This conductor takes 125 A, continuously, from a contactor's cable terminal to the place where the moving contacts land. Distances are from the contactor's centre line, along the pole.

It lies on a 2.5 mm plastic deck. An M4 x 8 screw with a 0.5 mm spring washer comes through the deck from behind, at 23.5 mm; there is no room for a nut in the arc chamber in front. A contact tip, 12 x 9 x 1.5 mm, sits on the front face from 9.5 to 18.5 mm, and two moving tips press on it with 15.4 N together.

From 33.4 mm outwards the conductor runs through a slot 12.2 mm wide. The terminal's cage surrounds it from 36 to 52 mm, with a window 12.8 mm wide, and clamps 35 mm² ferrules on its front and back. The housing ends at 55.5 mm. Cabinet air reaches about 55 °C. Annual quantity: 16,000.

A straight flat bar does the whole job: tip at one end, cable at the other, screw between. It is blanked from 5 mm copper ETP and silver-plated, so that the clamped faces keep a low resistance when warm. The tip is brazed on before plating.

The bar is 12 mm wide, which carries the tip's full width and still slides through the 12.2 mm slot. It runs from 9 to 55 mm, so it passes right through the terminal's cage and ends 0.5 mm inside the housing.

Current density is 125 / (12 x 5) = 2.1 A/mm² in the full section, and 125 / ((12 - 4) x 5) = 3.1 A/mm² at the screw hole, the weakest place.

That hole is tapped M4 in the bar itself, which saves the nut. The screw has 8 - 0.5 - 2.5 = 5 mm left for the copper, so it uses the full thickness and ends flush with the front face.

The part in OpenSCAD (millimetres):

```openscad
// Fixed contact.

$fn = 96;

STRAP_W = 12;
STRAP_T = 5;
STRAP_FROM = 9;
STRAP_TO = 55;
STRAP_SCREW_Y = 23.5;
STRAP_R = 1;
SCREW_D = 4;  // M4

eps = 0.01;

module strap() {
    difference() {
        translate([0, (STRAP_FROM + STRAP_TO) / 2, 0])
            linear_extrude(STRAP_T)
                offset(r = STRAP_R)
                    square([STRAP_W - 2 * STRAP_R, STRAP_TO - STRAP_FROM - 2 * STRAP_R], center = true);

        translate([0, STRAP_SCREW_Y, -eps])
            cylinder(d = SCREW_D, h = STRAP_T + 2 * eps);
    }
}

strap();
```
